- One of four identical contacts in a network socket. It carries 1.5 A from a plug blade to the circuit board. Other contacts lie 1.02 mm to either side.
- Datum, mm: axis of its board hole at the board's underside; x toward the plug's entry, z up.
- Board: 1.0 thick, hole 0.85, soldered on top.
- Plastic holder: grips the tail down to z -0.8, then leaves a 0.6 wide groove to z -1.4, open forward to x 4.1.
- Plug cavity: x 4.3 to 12.9, z -9.3 to -2.5. The plug enters toward -x and its blades lift the contact.
- Rest for the free end: a round bed of radius 0.775 about x 3.29, z -5.27, which the end must hook behind.
- Room above the cavity: to x 11.3 and z 1.8.
- IEC 60603-7: width 0.45 to 0.495, at least 0.98 N, 750 insertions.
- 4,000,000 a year.

Phosphor bronze wire in spring temper, bent and then plated with nickel and gold, gives the force at a lower price than beryllium copper. I take it 0.48 mm square, which leaves 0.54 mm to the next contact.

A straight beam from the board to the plug would be short and stiff. Instead the wire goes down from the tail, round a 1.015 mm knee, forward along a 7.2 mm back leg, and round a 1.4 mm loop above the cavity. It returns as a 6.5 mm beam, bent to slope at 26 degrees and held at 21 by the bed, so the blade wipes along it. All of that length bends.

The end turns 90 degrees round the bed at 1.015 mm radius, the bed's 0.775 and half the wire, and finishes in a 1.1 mm toe, which slides down behind it. All bends lie in one plane.

I estimate 1.62 N on a usual plug and 1.11 N on the least favourable one, where 0.98 N is needed. Both figures count on a beam bent 5 degrees steeper than it rests, so that it already presses on the bed. The model shows the free shape, to which the wire is bent. Wire bent to the shape at rest would lose about 0.8 N.

The free beam therefore slopes at 26 degrees, not 21. Steeper still would not help the least favourable plug: it lifts the wire so little that the end would stay on the bed, which would take the added force.

The wire is 0.48 mm square because 0.45 would give 1.25 N on a usual plug but 0.86 N on the least favourable one, 0.12 N short. Stiffness grows with the fourth power, (0.48 / 0.45)^4 = 1.295, which brings 0.86 N to 1.11 N and 1.25 N to 1.62 N. The tail then bears 1.62 x 5.5 / 0.0184 = 480 MPa, which spring temper stands, and 0.54 mm is left to the next contact. Both forces need testing.

I ask the holder's designer for holes 0.43 mm square for these contacts, 0.03 mm wider than for 0.45 mm wire, so that the grip on the tail stays the same.

The model, in CadQuery:

```python
"""Long spring contact in its free shape, to which the wire is bent; on the bed its beam slopes 5 degrees less."""

from math import cos, radians, sin, tan
import cadquery as cq

BOARD_T = 1.0
BOARD_Z = 14.4
WIRE = 0.48  # IEC 60603-7: 0.45 to 0.495 wide; 0.45 is too weak for the least favourable plug
BEND_R, LOOP_R, LOOP_X, LOOP_Z = 1.015, 1.4, 24.2, 13.7  # the bend fits a bed of 0.775
RISE, SLOPE, BEAM, TOE = 28, 21, 6.5, 1.1  # SLOPE is the beam's on the bed
PRELOAD = {"long": 5.0, "short": 3.3}  # degrees by which the free beam is steeper
TAIL_X = {"long": 15.7, "short": 17.0}
TAIL_TOP = BOARD_Z + BOARD_T + 0.5


def spring_legs(kind):
    """Straight lengths of a spring's tail and back leg."""
    run, tangent = LOOP_X - TAIL_X[kind], BEND_R * tan(radians(90 + RISE) / 2)
    corner_z = LOOP_Z + LOOP_R / cos(radians(RISE)) - run * tan(radians(RISE))
    return TAIL_TOP - corner_z - tangent, (run - LOOP_R * sin(radians(RISE))) / cos(radians(RISE)) - tangent


def bend(radius, start, end):
    """Chord of a bend between two headings; a negative radius turns clockwise."""
    a, b = radians(start), radians(end)
    return radius * (sin(b) - sin(a)), radius * (cos(a) - cos(b))


def make_spring(kind):  # its origin is the top of the solder tail
    tail_l, back_l = spring_legs(kind)
    slope = SLOPE + PRELOAD[kind]
    path = (
        cq.Workplane("XZ")
        .lineTo(0, -tail_l)
        .tangentArcPoint(bend(BEND_R, -90, RISE))
        .polarLine(back_l, RISE)
        .tangentArcPoint(bend(-LOOP_R, RISE, slope - 180))
        .polarLine(BEAM, 180 + slope)
        .tangentArcPoint(bend(BEND_R, 180 + slope, 270 + slope))
        .polarLine(TOE, 270 + slope)
        .wire()
    )
    return cq.Workplane("XY").rect(WIRE, WIRE).sweep(path)


result = make_spring("long")
```
